In a strip of nine mains sockets, one pole's 16 A has to reach nine pin contacts, welded on at 42.5 to 43 mm spacing. Three 1.2 mm pegs, 128 mm apart, place the conductor; take the first as datum. On one pole the contacts run from 35.8 mm before it to 49.2 mm beyond the third peg; on the other, from 49.2 mm before to 35.8 mm beyond. Insulating covers with a channel 10.6 mm wide start 64 mm before the datum, and a 1.5 mm² core must be soldered on outside them. The other pole runs parallel, 13.4 mm away between centres, and 3 mm of air is needed between the two. An earthed wall lies 3.9 mm behind the conductor's front face and needs the same 3 mm. 100,000 a year.

Copper strip, 0.8 x 7 mm, gives 5.6 mm² and leaves 3.1 mm to the earthed wall and 6.4 mm to the other pole. Over its 384 mm it has 1.2 milliohm, so 16 A costs 0.3 W. At the peg holes the section falls to 4.3 mm², or 3.7 A/mm², over a very short length.

The strip is pierced and sheared from slit stock, with one bend. That bend makes a solder tag at the cord end, 71 mm before the first peg and so outside the covers. The tag turns towards the front, away from the earthed wall, and has a 1.8 mm hole for the core. Its inner radius is 0.8 mm, one thickness.

Three 1.6 mm holes fit the pegs with 0.4 mm of play. Tin goes on after the contacts are welded, so it covers the joints as well.

The model, in FreeCAD:

```python
"""Live rail. The first peg is at X = 232; Z = 0 is the front face, and +Z points back to the earthed wall."""

import FreeCAD as App
import Part
from FreeCAD import Vector

BLANK = 42
SURGE = 84
BLOCK = 128
SOCKETS_X = 2 * BLANK + SURGE
BLOCK_XS = [SOCKETS_X + (i + 0.5) * BLOCK for i in range(3)]
PITCH = 42.5
WELLS = (-PITCH, 0, PITCH)
SOCKET_XS = [block + well for block in BLOCK_XS for well in WELLS]
RAIL_T = 0.8
RAIL_W = 7
RAIL_HOLE = 1.6
TAG_X, TAG_H, TAG_HOLE_H = SOCKETS_X - 7, 7.5, 5  # solder tags, in the open before the first rear cover
WIRE_HOLE = 1.8
RAIL_END = SOCKET_XS[-1] + 14.5


def fillet_at(shape, point, radius):
    edges = [e for e in shape.Edges if e.CenterOfMass.distanceToPoint(point) < 1e-4]
    return shape.makeFillet(radius, edges)


inside, top = TAG_X + RAIL_T, RAIL_T - TAG_H
outline = [(TAG_X, top), (inside, top), (inside, 0), (RAIL_END, 0), (RAIL_END, RAIL_T), (TAG_X, RAIL_T), (TAG_X, top)]
profile = Part.makePolygon([Vector(x, -RAIL_W / 2, z) for x, z in outline])
rail = Part.Face(profile).extrude(Vector(0, RAIL_W, 0))
rail = fillet_at(rail, Vector(inside, 0, 0), RAIL_T)
rail = fillet_at(rail, Vector(TAG_X, 0, RAIL_T), 2 * RAIL_T)

holes = [Part.makeCylinder(RAIL_HOLE / 2, RAIL_T, Vector(x, 0, 0)) for x in BLOCK_XS]
holes.append(Part.makeCylinder(WIRE_HOLE / 2, RAIL_T, Vector(TAG_X, 0, RAIL_T - TAG_HOLE_H), Vector(1, 0, 0)))
rail = rail.cut(holes)

result = rail
Part.show(result)
```
